We need a lid for the underside of a quadcopter's right front arm. It must also hold that corner of the craft off the ground. Take x from the rotor shaft toward the hinge and z from the motor's axis; the floor is at z −45.

The arm is an open trough. Its rim is a circle of 11.9 mm radius round the shaft, then a beam 14.2 mm wide from x 20 to 44, narrowing to y −6.1 and +4.0 at x 78, where the lid ends. The rim lies at z −5.5 and rises to −5.0 at x 76. Screws of 1.4 x 5 go up into bosses at (41, 0) and (66, −1.3), and of 1.2 x 8 at (−3.4, ±9.4).

Inside, a gear and its shaft turn down to z −4.1. A lamp board of 6 x 9 mm lies at x 5.4 with its underside at z −5.6; its light points down at x 4. The motor, 10 mm across, ends at x 31.2 and has an O-ring at x 26.5. Its front end sits in the socket of a carrier, from about x 10 to 20, with a flat underneath at z −5.6.

A bad landing puts 5 N on the foot from any side. 100,000 a year.

Lid and leg are one ABS moulding, since a separate leg would need a joint just where the bending is greatest. It comes out of a two-plate mould.

The leg tapers from 7.6 x 6.4 mm at the pod to 4 x 3.2 mm at the floor. It is cored from above to z −31 with walls of about 1.2 mm, so the thick end doesn't sink. Sideways, 5 N at 37.5 mm is 188 N mm on a root of some 31 mm³, about 6 MPa.

A knock must spread from the leg into the thin lid, so the floor round the leg's root is thickened to 1.9 mm. Two ribs carry the load on, and they also support the lamp board. A 2.6 mm window lets the light out.

A curved lip round the pod and two short lips at x 34 locate the lid inside the arm's rim. A cradle and a ring seat close round the motor from below. The screw heads sit in wells, so none stands proud underneath.

The model, in build123d:

```python
"""Front cover right."""

import functools
import math
from build123d import *

FRONT_Z = 45
FRONT_REACH, REAR_REACH = 87, 85.5  # hinge to rotor shaft
DRAFT = 1.0
RIB_DRAFT = 0.75
PLAY = 0.1
RIB = 1.0
CAMERA_SCREW = (1.2, 8)
SMALL_CLEAR = 1.6
SMALL_WELL = 3.1
ARM_WALL, ARM_SEAM, ARM_BOTTOM, ARM_TOP = 1.0, -5.5, -6.5, 6.7
POD_R = 11.7
POD_RIM = 7
POD_BOTTOM = -7.5
FRONT_ARM = [(2, -10.6, 10.6, ARM_TOP, 1), (8, -9.4, 9.4, ARM_TOP, 1), (13, -7.9, 7.9, ARM_TOP, 1), (20, -7.1, 7.1, ARM_TOP, 1), (32, -7.1, 7.1, ARM_TOP, 1.1),
             (44, -7.1, 7.1, 6.2, 1.2), (53, -7, 6.1, 5.6, 1.2), (62, -6.8, 4.5, 4.9, 1.2), (70, -6.5, 3.7, 4.4, 1.2), (78, -6.1, 4, 4.1, 1.2), (85, -5.4, 5.2, 4.1, 1.2)]
REAR_ARM = [(7, -7, 7, ARM_TOP, 1), (36, -7, 7, ARM_TOP, 1.2), (76, -5.8, 5.8, 5.8, 2), (83.5, -5.3, 5.3, 5.8, 2)]
ARM_RISE = (36, 76)  # the underside climbs to the root
KNEE = [(0, 0.8), (10, 0.8), (20, 0), (90, 0)]  # x and depth of the blend from a front pod into its arm's underside
FRONT_RING, REAR_RING = (-6, 4.3), (-1.5, 6)  # bottom and top of the root
ARM_SCREWS = (41, 66)
POD_SCREW = (10, 110)
FINE_WELL = 2.5
LEG_X, LEG_ROOT, LEG_TIP, LEG_CORE = -5.2, (7.6, 6.4), (4, 3.2), -31
DOME_PEGS = 5.5
DOME_PEG_HOLE = 2.2  # only in a rear cover, for the glued pegs of a lamp dome
LAMP_BOARD, LAMP_X, LAMP_Z, LAMP_WINDOW = (6, 9, 0.8), 5.4, -4.8, 2.6
LAMP_LED = -1.4
RING_END = 8.5  # the cover ends this far from the hinge
MOTOR_D = 10
MOTOR_X = 11.2
MOTOR_RING, MOTOR_RING_X = (10, 0.7), 26.5  # squeezed a quarter between the arm and its cover, it keeps the can from turning
RING_SEAT = MOTOR_D + 1.5 * MOTOR_RING[1]
SADDLE_X = MOTOR_RING_X - 1
SOCKET_FLATS = 11.2
SIDES = (1, -1)


def tan(angle):
    return math.tan(math.radians(angle))


def polar(r, angle):
    return r * math.cos(math.radians(angle)), r * math.sin(math.radians(angle))


def post(x, y, root, tip, d, draft=RIB_DRAFT):
    """A boss or core pin along z, d across at its tip and wider toward its root."""
    length = abs(tip - root)
    base = Plane((x, y, root), x_dir=(1, 0, 0), z_dir=(0, 0, tip - root))
    return Solid.make_cone(d / 2 + length * tan(draft), d / 2, length, base) if draft else Solid.make_cylinder(d / 2, length, base)


def pin(start, end, d, draft=0):
    """The same between any two points."""
    way = Vector(end) - Vector(start)
    base = Plane(start, z_dir=way)
    return Solid.make_cone(d / 2 + way.length * tan(draft), d / 2, way.length, base) if draft else Solid.make_cylinder(d / 2, way.length, base)


def outline(points, z=0.0, grow=0.0):
    """A closed wire through corners (x, y) or (x, y, radius), moved outward by grow."""
    corners = [Vector(p[0], p[1], z) for p in points]
    turn = math.copysign(1, sum(a.cross(b).Z for a, b in zip(corners, corners[1:] + corners[:1])))
    ends = []
    for k, corner in enumerate(corners):
        a, b = (corner - corners[k - 1]).normalized(), (corners[(k + 1) % len(corners)] - corner).normalized()
        corner += Vector(a.Y + b.Y, -a.X - b.X) * (turn * grow / (1 + a.dot(b)))
        if len(points[k]) > 2 and points[k][2]:
            r, half = max(points[k][2] + grow * math.copysign(1, a.cross(b).Z * turn), 0.2), math.acos(a.dot(b)) / 2
            ends.append((corner - a * r * math.tan(half), corner + (b - a).normalized() * r * (1 / math.cos(half) - 1), corner + b * r * math.tan(half)))
        else:
            ends.append((corner,))
    edges = []
    for k, end in enumerate(ends):
        edges.append(Edge.make_line(ends[k - 1][-1], end[0]))
        if len(end) > 1:
            edges.append(Edge.make_three_point_arc(*end))
    return Wire(edges)


def prism(points, root, tip, draft=RIB_DRAFT, grow=0.0):
    """A rib, pad or pocket along z, with that outline at its tip."""
    if not draft:
        return Solid.extrude(Face(outline(points, root, grow)), (0, 0, tip - root))
    return Solid.make_loft([outline(points, root, grow + abs(tip - root) * tan(draft)), outline(points, tip, grow)], ruled=True)


def oblong(x, y, length, width, r=0):
    return [(x + i * length / 2, y + j * width / 2, r) for i, j in ((1, -1), (1, 1), (-1, 1), (-1, -1))]


def slab(x, y, length, width, root, tip, draft=RIB_DRAFT, r=0):
    return prism(oblong(x, y, length, width, r), root, tip, draft)


def beside(profile, half=60):
    """A side profile (x, z) run across an arm."""
    return Solid.extrude(Face(Plane.XZ.offset(-half) * outline(profile)), (0, -2 * half, 0))


def turned(profile):
    """A profile (r, z) or (r, z, corner radius) revolved about z."""
    return Solid.revolve(Face(Plane.XZ * outline(profile)), 360, Axis.Z)


def row_at(rows, at):
    """The row at any station, on curves that pass through the given rows and never overshoot them."""
    rates = [[(v - u) / (b[0] - a[0]) for u, v in zip(a, b)] for a, b in zip(rows, rows[1:])]
    slopes = [rates[0], *([2 * p * q / (p + q) if p * q > 0 else 0 for p, q in zip(a, b)] for a, b in zip(rates, rates[1:])), rates[-1]]
    k = min(max(sum(r[0] <= at for r in rows) - 1, 0), len(rows) - 2)
    h = rows[k + 1][0] - rows[k][0]
    t = (at - rows[k][0]) / h
    return [(1 + 2 * t) * (1 - t) ** 2 * a + t * (1 - t) ** 2 * h * p + t * t * (3 - 2 * t) * b + t * t * (t - 1) * h * q
            for a, b, p, q in zip(rows[k], rows[k + 1], slopes[k], slopes[k + 1])]


def stations(rows, count, past=0.0):
    first, last = rows[0][0] - past, rows[-1][0] + past
    return [first + (last - first) * k / (count - 1) for k in range(count)]


def arm_data(front):
    return (FRONT_ARM, FRONT_REACH, FRONT_RING) if front else (REAR_ARM, REAR_REACH, REAR_RING)


def underside(front, x):
    climb = min(max((x - ARM_RISE[0]) / (ARM_RISE[1] - ARM_RISE[0]), 0), 1)
    return ARM_BOTTOM + climb * (arm_data(front)[2][0] - ARM_BOTTOM)


def arm_loft(front, section, past=0.0):
    rows = arm_data(front)[0]
    rows = [row_at(rows, x) for x in stations(rows, 22, past)] if front else [(rows[0][0] - past, *rows[0][1:]), *rows[1:]]
    return Solid.make_loft([Plane.YZ.offset(r[0]) * outline(section(*r)) for r in rows], ruled=not front)


def over_arm_seam(front):
    return beside([*((x, underside(front, x) + ARM_WALL) for x in (-50, *ARM_RISE, 130)), (130, 40), (-50, 40)])


def motor_relief():
    """Room in the cover for the flat of the carrier's socket and for the motor's ring."""
    start, end = MOTOR_X - 2, MOTOR_RING_X + 1
    return slab((start + end) / 2, 0, end - start, 4.6, -SOCKET_FLATS / 2 - 0.02, SOCKET_FLATS / 2 + 0.02, 0)


def arm_screws(front):
    """x, y and the seat of each cover screw's head."""
    return [(x, sum(row_at(arm_data(front)[0], x)[1:3]) / 2, underside(front, x) + 1.5) for x in ARM_SCREWS]


def pod_screws():
    return [(*polar(POD_SCREW[0], s * POD_SCREW[1]), POD_BOTTOM + 1) for s in SIDES]


def leg(grow=0.0, tip=-FRONT_Z):
    """The tapered leg, or with grow below 0 its core."""
    share = (POD_BOTTOM - tip) / (POD_BOTTOM + FRONT_Z)
    low = [a + (b - a) * share for a, b in zip(LEG_ROOT, LEG_TIP)]
    top = POD_BOTTOM + (0.5 if grow == 0 else 2.1)
    return Solid.make_loft([outline(oblong(LEG_X, 0, *LEG_ROOT, 2.8), top, grow), outline(oblong(LEG_X - 0.4 * share, 0, *low, 2.8 - 1.4 * share), tip, grow)], ruled=True)


def cover_dish(inset=0.0, top=ARM_SEAM):
    r = POD_R + (POD_RIM - ARM_SEAM) * tan(DRAFT) - inset
    return turned([(0, POD_BOTTOM + inset), (r - 0.15, POD_BOTTOM + inset, 1.3 - inset), (r, top), (0, top)])


def arm_cover(front):
    rows, reach, _ = arm_data(front)

    def section(x, y0, y1, top, edge):
        z, knee = underside(front, x), front * row_at(KNEE, x)[1]
        return [(y0 + 0.05, z - 0.1 - knee, 0.7), (y1 - 0.05, z - 0.1 - knee, 0.7), (y1 + 0.01, z + ARM_WALL + 0.3), (y0 - 0.01, z + ARM_WALL + 0.3)]

    with BuildPart() as cover:
        add([arm_loft(front, section) - over_arm_seam(front), cover_dish()])
        add([cover_dish(ARM_WALL, ARM_SEAM + 1), slab(reach - RING_END + 10 - PLAY, 0, 20, 30, -10, 10, 0)], mode=Mode.SUBTRACT)
        add(motor_relief(), mode=Mode.SUBTRACT)
        for x, y, z in arm_screws(front):
            add(post(x, y, z - 1, z + ARM_WALL, SMALL_WELL + 2))
            add([post(x, y, z - 3, z, SMALL_WELL), post(x, y, z - 1, z + 2, SMALL_CLEAR, 0)], mode=Mode.SUBTRACT)
        # lips locate it in the arm
        lip = turned([(POD_R - 2.1, POD_BOTTOM + 0.5), (POD_R - 0.6, POD_BOTTOM + 0.5), (POD_R - 0.6, ARM_SEAM), (POD_R - 0.92, ARM_SEAM),
                      (POD_R - 1.0, ARM_SEAM + 1.2), (POD_R - 2.0, ARM_SEAM + 1.2)])
        add(lip & slab(-16.6, 0, 20, 30, -10, 0))
        add([post(x, y, POD_BOTTOM + 0.5, ARM_SEAM, FINE_WELL + 2) & cover_dish(ARM_WALL / 2) for x, y, _ in pod_screws()])
        add([slab(34, s * (row_at(rows, 34)[2] - ARM_WALL - 0.65), 4, RIB, ARM_SEAM - 0.5, ARM_SEAM + 1.2) for s in SIDES])
        add(slab(SADDLE_X, 0, RIB, 5, ARM_SEAM - 0.5, -4.2) - pin((0, 0, 0), (40, 0, 0), MOTOR_D + 0.05))
        add(slab(MOTOR_RING_X, 0, 1.4, 5.6, ARM_SEAM - 0.5, -4.2) - pin((0, 0, 0), (40, 0, 0), RING_SEAT))
        add([slab(LAMP_X - 0.7, s * (LAMP_BOARD[1] / 2 - 0.4), LAMP_BOARD[0] - 1.4, 1.0, POD_BOTTOM + 0.5, LAMP_Z - LAMP_BOARD[2]) for s in SIDES])
        add(post(LAMP_X + LAMP_LED, 0, POD_BOTTOM - 1, ARM_SEAM, LAMP_WINDOW, 0), mode=Mode.SUBTRACT)
        if front:
            foot = leg()
            add(foot.fillet(1, foot.faces().sort_by(Axis.Z)[0].edges()))
            # a thicker floor and two ribs spread a knock on the leg
            brace = [slab(-5.6, 0, 14, 11, POD_BOTTOM + 0.5, ARM_SEAM - 0.1), *(slab(-3, s * (LAMP_BOARD[1] / 2 - 0.4), 18, 1.2, POD_BOTTOM + 0.5, LAMP_Z - LAMP_BOARD[2]) for s in SIDES)]
            add([solid & cover_dish(ARM_WALL / 2) for solid in brace])
            add(leg(-1.2, LEG_CORE), mode=Mode.SUBTRACT)
        else:
            add([post(*polar(DOME_PEGS, a), POD_BOTTOM - 1, ARM_SEAM, DOME_PEG_HOLE, 0) for a in (120, 240)], mode=Mode.SUBTRACT)
        for x, y, z in pod_screws():
            add([post(x, y, z - 2, z, FINE_WELL), post(x, y, z - 1, z + 3, CAMERA_SCREW[0] + 0.2, 0)], mode=Mode.SUBTRACT)
    return cover.part


@functools.cache
def make_front_cover_right():
    return arm_cover(True)


result = make_front_cover_right()
```
